- Rides on a lift carriage and tells two fixed light barriers when it is near either end of its 125 mm travel.
- Datum: x and y from the lift shaft's axis, y backward; z from the bench with the lift down, in mm.
- The carriage's rear face is y 15, from z 200 to 215. M3 threads at x -27 and -20, z 207.5.
- The barriers stand on a wall at y 27. Their slots are 3.5 wide, centred on x 2, open to the front, from y 17.5 to 24.5. Beams at z 204.5 and 335.5.
- Each must switch 3 mm before the carriage meets its stop.
- The barriers' bodies begin at y 17.5, between x -3.8 and 7.8.
- No load but its own weight; 20 mm/s; dry.
- 150 a year.

A small angle of sheet does this: one leg on the carriage, the other in the slots. I laser-cut it from 1.21 mm stainless 304, which is opaque and needs no coating that would thicken the blade, and fold it once.

The blade is centred on x 2 and has 1.1 mm of air on each side in the slot. It ends at y 23.5, so it goes 6 mm into the slot and stops 1 mm short of its floor.

Its height of 12 mm sets both switching points. With the lift down it spans z 201.5 to 213.5. Its lower edge leaves the lower beam after 3 mm of travel, and its upper edge meets the upper beam at 122.

The leg on the carriage passes in front of the barriers with 1.3 mm to spare, and runs out to x -32 to take both screws.

The part in FreeCAD (millimetres):

```python
"""Lift flag."""

import math
import FreeCAD as App
import Part
from FreeCAD import Vector

BACK = Vector(0, 1, 0)

THIN = 1.21
CLEAR = {3: 3.4, 4: 4.5}
CARRIAGE_Z = (200, 215)
CARRIAGE_Y = (-33, 15)
LIFT_FLAG_X = 2
LIFT_FLAG_H = 12
LIFT_FLAG_TIP = 23.5
LIFT_FLAG_SCREWS = [Vector(x, CARRIAGE_Y[1] + THIN, sum(CARRIAGE_Z) / 2) for x in (-27, -20)]

face, middle = CARRIAGE_Y[1], sum(CARRIAGE_Z) / 2
bottom = middle - LIFT_FLAG_H / 2
left, right = LIFT_FLAG_X - THIN / 2, LIFT_FLAG_X + THIN / 2

# Folded sheet: the bend has radius THIN inside and 2 * THIN outside
bend = Vector(right - 2 * THIN, face + 2 * THIN, bottom)
diagonal = Vector(math.sqrt(0.5), -math.sqrt(0.5), 0)

a = Vector(-32, face, bottom)
b = Vector(bend.x, face, bottom)
c = Vector(right, bend.y, bottom)
d = Vector(right, LIFT_FLAG_TIP, bottom)
e = Vector(left, LIFT_FLAG_TIP, bottom)
f = Vector(left, bend.y, bottom)
g = Vector(bend.x, face + THIN, bottom)
h = Vector(-32, face + THIN, bottom)

section = Part.Wire([
    Part.LineSegment(a, b).toShape(),
    Part.Arc(b, bend + diagonal * (2 * THIN), c).toShape(),
    Part.LineSegment(c, d).toShape(),
    Part.LineSegment(d, e).toShape(),
    Part.LineSegment(e, f).toShape(),
    Part.Arc(f, bend + diagonal * THIN, g).toShape(),
    Part.LineSegment(g, h).toShape(),
    Part.LineSegment(h, a).toShape(),
])
flag = Part.Face(section).extrude(Vector(0, 0, LIFT_FLAG_H))

for seat in LIFT_FLAG_SCREWS:
    flag = flag.cut(Part.makeCylinder(CLEAR[3] / 2, THIN, seat, -BACK))

result = flag
Part.show(result)
```
